A robot lifts a cart on its deck. So that the cart can't rock, small feet under its frame bear on the deck's painted top. You are designing that foot; one design serves all eight places.

Take the centre of the foot's mounting hole as zero. The hole is 12.5 mm, in the 3 mm lower wall of an aluminium box section that is 40 mm wide at the narrowest place. The deck's surface is 6 mm below that wall. At the side places the firm part of the deck ends 17 mm outward of zero and is 60 mm wide.

In the worst case two feet carry 200 kg between them. The deck comes up from below and may meet the foot slightly askew; the paint should survive. 400 a year, with almost no money for tools.

PA12 is tough and kind to paint, and 400 small pieces a year without a mould point to nylon powder printing.

The foot is a 34 x 40 mm pad, 6 mm thick to fill the gap. The 34 mm reach exactly to the edge of the firm deck, 17 mm from the hole, so the cart is supported as far out as possible. They also stay within the 40 mm section. After a 1 mm chamfer round the lower edge, which keeps a skewed foot from cutting the paint, 32 x 38 mm bear. 981 N on that area is 0.8 MPa, far below what nylon stands.

A 12 mm spigot, 6 mm high, passes the 3 mm wall and places the foot. The 0.5 mm of play in the hole is for adhesive. The load presses the foot against the wall and the spigot stops it from sliding, so the bond merely keeps it from falling out and from turning on its round spigot. The foot must be glued in with its 34 mm across the cart: a quarter turn off, it would reach 20 mm from the hole, 3 mm past the firm deck at the side places.

The model, in FreeCAD:

```python
"""Cart rest. Its sole bears on the deck at z = 0 and its spigot points up.

The z axis is the axis of the mounting hole, whose wall has its underside at z = 6; x runs across the cart.
SEAT_FOOT is the foot of another piece of the cart; only its thickness, 6, is used here.
"""

import FreeCAD as App
import Part
from FreeCAD import Vector

LEAD_IN = 0.5
SEAT_FOOT = (129, 98, 6)
REST = (34, 40)
REST_SPIGOT = (12, 6)


def barrel(d, z0, z1):
    """A cylinder about the z axis, from z0 to z1."""
    return Part.makeCylinder(d / 2, z1 - z0, Vector(0, 0, z0))


def edges_at(shape, z):
    """The edges centred at height z."""
    return [e for e in shape.Edges if abs(e.CenterOfMass.z - z) < 1e-3]


def slab(w, h, r, z0, z1):
    """A rounded rectangle about the z axis, from z0 to z1."""
    box = Part.makeBox(w, h, z1 - z0, Vector(-w / 2, -h / 2, z0))
    return box.makeFillet(r, edges_at(box, (z0 + z1) / 2))


t, (spigot, high) = SEAT_FOOT[2], REST_SPIGOT
rest = slab(*REST, 4, 0, t)
rest = rest.makeChamfer(1, edges_at(rest, 0))
pin = barrel(spigot, t, t + high)
pin = pin.makeChamfer(LEAD_IN, edges_at(pin, t + high))

result = rest.fuse(pin).removeSplitter()
Part.show(result)
```
